Needed: 200 a year of the axle on which a display hand's wrist bends. It also ties together two nylon cheeks that grip a ball between them. Sizes run along the axle from the ball's centre, plus toward the far cheek.

- Far cheek: 5.2 mm bore; it takes the axle's pull on a face at +23.8 mm. Its dome stands 26.7 mm out at 4.5 mm off the axis, and nothing may stand proud of it. The recess in it is cut to suit this part.
- Barrel in the ball: 5.1 mm bore, from −5 to +5 mm.
- Ball: on both sides of the barrel, out to 20.5 mm, the axle rocks in a slot 5.5 mm wide. The slot's flanks meet the shank and so end the wrist's tilt.
- Bush in the near cheek: 5.1 mm bore from −20.9 mm to a floor at −24.2 mm.
- An M2 × 8 screw, its head seated at −25 mm, passes through that floor and pulls on the axle.
- The near cheek slides 0.8 mm in, where the axle must stop it, and 0.5 mm out.
- Load: 140 N of pull and 22 N across the middle; at the end of the tilt, 20 N sideways on the palm, up to 107 mm from the axle. The axle must not turn while the screw is set.

The screw pulls on one end while the other bears on the far cheek, so the axle is a headed pin with a tapped end. Free-cutting stainless 303 suits a small tapped hole and stays clean without a coating.

It is made from 8 mm hexagon bar. The bar's own flats form the head and key it in the cheek, so it cannot turn with the screw. The head is 2.8 mm high and its top lies at 26.6 mm, just under the dome.

The shank is 5 mm in diameter, 0.1 mm under the bores it runs in. With 22 N at the middle of a 47 mm span, bending is 22 × 47/4 / 12.3 = 21 MPa. The end of the tilt asks more: 20 × 107 = 2140 N mm, which the cheeks put into the axle's ends as 2140/47 = 45.5 N each. Even if the slot's flanks bear only at their inner ends, 5 mm out, bending is 45.5 × 18.5 / 12.3 = 68 MPa, against a yield of about 240 MPa for annealed 303.

It is 47.2 mm long under the head and so ends at −23.4 mm, 0.8 mm short of the bush's floor: that is the take-up. The screw enters it by 6.4 mm at rest and 7.2 mm at full take-up, in a thread 8.5 mm deep.

CAD program (build123d, mm):

```python
"""Wrist axle. The bending axle, along z from under its hexagon head; the wrist screw goes into its end."""

from build123d import *

LEAD_IN = 0.3  # chamfer on the shank's tapped end
AXLE_D = 5
AXLE_HEX = 8
AXLE_HEAD = 2.8
AXLE_SEAT = 23.8
AXLE_TAKE_UP = 0.8
WRIST_SCREW_SEAT = 25
BUSH_FLOOR = 0.8
AXLE_END = WRIST_SCREW_SEAT - BUSH_FLOOR - AXLE_TAKE_UP
AXLE_THREAD, AXLE_PILOT, AXLE_CENTRE = 8.5, (1.6, 9.5), 2.4  # M2 depth, its tap drill and depth, and the centre hole
WRIST_SCREW = (2, 8, 3.8, 2)

length = AXLE_SEAT + AXLE_END
with BuildPart() as part:
    Cylinder(AXLE_D / 2, length, align=(Align.CENTER, Align.CENTER, Align.MIN))
    chamfer(part.edges().sort_by(Axis.Z)[-1], LEAD_IN)
    with BuildSketch():
        RegularPolygon(AXLE_HEX / 2, 6, major_radius=False)
    extrude(amount=-AXLE_HEAD)
    with Locations((0, 0, length)):
        CounterSinkHole(WRIST_SCREW[0] / 2, AXLE_CENTRE / 2, AXLE_THREAD, 60)
        Hole(AXLE_PILOT[0] / 2, AXLE_PILOT[1])

result = part.part
```
